The drone's landing gear has eight joints where one round tube ends square against another. Design the joint so that it can be opened to change a bent tube.

Both tubes are 19.05 mm outside with a 1 mm wall, and their axes lie in one plane. Put the datum where the axes cross. The through tube runs along x; the other runs along y and begins at y = 9.5, touching the first. Each has a 3.4 mm hole across it, square to that plane: at the crossing, and at y = 30.

On the skids, the ground is 16 mm from the through tube's axis, on the side away from the other tube. A foam sleeve starts 43 mm along from the crossing. A landing on one skid at three times the weight pushes about 400 N through each skid joint, and rough ground twists it. Expect mud, fertiliser and sun. We build 400 aircraft a year.

I split the joint in the plane of the two axes and make both halves the same, so one mould supplies all 16 pieces, 6,400 a year. PA6-GF30 is stiff enough to clamp and does not corrode in fertiliser. A plain two-plate mould works, as everything draws square to the joint face.

The tube ends touch, so most of the 400 N passes from metal to metal; the halves hold the tubes square and together. Each half cradles 54 mm of the through tube and reaches y = 40 along the other, with a wall of about 3 mm. The cradles are moulded 19.0 mm wide and the halves stay 0.8 mm apart, so the screws pinch the tubes before the faces meet.

M3 bolts go through the tubes' own holes and stop them sliding or turning. Two more screws sit in 3.8 mm webs in the corners, which also brace the joint against twist. Flat 8 mm seats take the bolt heads and nuts. The outside radius of 12.5 mm clears the ground.

The model, in build123d:

```python
"""Tee half. Two of these, face to face and bolted through both, hold one tube square to another."""

from build123d import *

X, Y, Z = Vector(1, 0, 0), Vector(0, 1, 0), Vector(0, 0, 1)
ORIGIN = Vector()
CUT = Mode.SUBTRACT
LEG_D = 19.05
TEE_BORE, TEE_R, TEE_RUN, TEE_STEM, TEE_GAP, TEE_EAR, TEE_SCREWS = 19, 12.5, 27, 40, 0.4, 4.2, [(17, 17), (-17, 17)]
TEE_SEAT, TEE_BOSS, TEE_BOLT_Y = 12, 8, 30  # a cross bolt through each tube
TEE_BOLTS = [(0, 0), (0, TEE_BOLT_Y)]


def facing(at, toward):
    return Plane(at, z_dir=toward).location


def outline(points, plane=Plane.XY):
    """A closed outline; a third number rounds that corner."""
    with BuildSketch(plane) as sketch:
        Polygon(*[p[:2] for p in points], align=None)
        for u, v, radius in (p for p in points if len(p) > 2):
            fillet(sketch.vertices().sort_by_distance((u, v, 0))[0], radius)
    return sketch.sketch


def rod(at, along, d, length, mode=Mode.ADD):
    with Locations(facing(at, along)):
        Cylinder(d / 2, length, align=(Align.CENTER, Align.CENTER, Align.MIN), mode=mode)


def pierce(places, d):
    """Upright holes right through the piece."""
    with Locations(*[tuple(p)[:2] for p in places]):
        Hole(d / 2)


with BuildPart() as part:
    rod((-TEE_RUN, 0, 0), X, 2 * TEE_R, 2 * TEE_RUN)
    rod(ORIGIN, Y, 2 * TEE_R - 0.4, TEE_STEM)
    web = [(TEE_RUN, 5), (TEE_RUN, 19, 4), (9, 33), (-9, 33), (-TEE_RUN, 19, 4), (-TEE_RUN, 5)]
    extrude(outline(web), TEE_EAR, taper=2)
    extrude(outline([(-TEE_RUN, -2 * TEE_R), (TEE_RUN, -2 * TEE_R), (TEE_RUN, TEE_STEM), (-TEE_RUN, TEE_STEM)], Plane.XY.offset(TEE_GAP)),
            TEE_R, taper=1, mode=Mode.INTERSECT)
    for x, y in TEE_BOLTS:
        rod((x, y, TEE_SEAT), -Z, TEE_BOSS, 2)
        rod((x, y, TEE_SEAT), Z, TEE_BOSS, 2, CUT)
    rod((-TEE_RUN, 0, 0), X, TEE_BORE, 2 * TEE_RUN, CUT)
    rod((0, LEG_D / 4, 0), Y, TEE_BORE, TEE_STEM, CUT)
    pierce(TEE_BOLTS + TEE_SCREWS, 3.4)

result = part.part
```
